At the back of a robot's base sits a connector box, and this piece forms its sides and roof. Measured from the base's rear face and the floor, it closes round an upright wall and a connector frame, both 276.2 mm wide and reaching height 170.1 with top corners of 6 mm radius, and round a floor plate whose underside is at height 7. The connector plate's outer face lies 51.8 behind the base, and its sockets stand out another 29; they need protection from knocks. Coolant splash must stay out, and 300 boxes are built a year.

One strip of 1.9 mm DC01, bent twice, gives both sides and the roof. The alternative of three plates would put two more seams along the top, just where coolant lands. As it is, the only joints are those to the wall, floor and frame, which are welded, and the box is powder coated afterwards.

The inside bend radius is 6 mm, so the wall and the frame fit into the corners without a gap to fill. Outside, the hood is 280 wide and 172 high at the top, and its sides come down to height 7, level with the underside of the floor plate.

It is 85 mm deep. The sockets end 80.8 from the base, so the rim stands about 4 mm past them and takes a knock first.

The part in CadQuery (millimetres):

```python
"""Box hood. z is the height above the floor; the base's rear face lies at x = -214, and the hood runs back from it toward -x."""

import cadquery as cq

PAD_H = 7
DUCT_END = -214
BOX_W, BOX_D, BOX_TOP, BOX_SHEET, BOX_BEND = 280, 85, 172, 1.9, 6
BOX_BACK = DUCT_END - BOX_D


def box_block(inset, low):
    half, top, r = BOX_W / 2 - inset, BOX_TOP - inset, BOX_BEND + BOX_SHEET - inset
    return (
        cq.Workplane("YZ", origin=(BOX_BACK, 0, 0))
        .center(0, (low + top) / 2)
        .rect(2 * half, top - low)
        .extrude(BOX_D)
        .edges("|X and >Z")
        .fillet(r)
    )


result = box_block(0, PAD_H).cut(box_block(BOX_SHEET, 0))
```
